Each suspension arm of a 620 kg vehicle ends in a seat for a bought ball joint.
- The joint's housing presses into a 32 mm bore. Its flange, 38 mm across, stops on one face; a circlip keeps it from the other, 24 mm away.
- Two steel tubes, 20 mm outside and 2.5 thick, run from the seat to the arm's pivot, 28° either side of the arm's centre line. They lie at the seat's mid-height and are welded on.
- Worst loads: 3.1 kN across the bore, in a skid, and 2.8 kN along it from the spring at full bump, pressing the flange home.
- Road spray and salt reach it.
- Eight a vehicle, so 1,600 a year.

At 1,600 a year this should be the simplest piece that does the job: a plain ring of S355, turned from thick tube, with both faces, the bore and 0.5 mm chamfers.

The joint sets the 32 mm bore and the 24 mm height. That height also leaves 2 mm above and below the 20 mm legs for the weld.

The legs set the outside. Their inner edges cross 10 / sin 28° = 21.3 mm from the bore's axis. At 48 mm outside diameter the ring reaches 24 mm, so the legs land side by side, 2.8 mm apart at mid-height, and each is welded to the ring; in that narrow gap the two welds run into one. Below 42.6 mm the legs themselves would run into each other.

The wall comes out at 8 mm. Load hardly matters: 3.1 kN on 32 x 24 mm is 4 MPa. Weld heat may still pull the bore out of round, so the press fit has to be proved on the first arms. The bore is masked from the powder coat, and so are both faces, out to 42 mm across: the circlip has only 0.1 mm of play in its groove, and a coat of 0.06 to 0.08 mm on each face would keep it out. For the same reason the height is turned to 24 +0/-0.1 mm. Bare steel that still shows once the joint is in gets wax against the salt.

The model, in CadQuery:

```python
"""Wishbone eye."""

import cadquery as cq

EYE_D, EYE_H, EYE_BORE = 48, 24, 32


def make_wishbone_eye():
    return (
        cq.Workplane("XY")
        .circle(EYE_D / 2)
        .circle(EYE_BORE / 2)
        .extrude(EYE_H / 2, both=True)
        .faces("<Z or >Z")
        .edges()
        .chamfer(0.5)
    )


result = make_wishbone_eye()
```
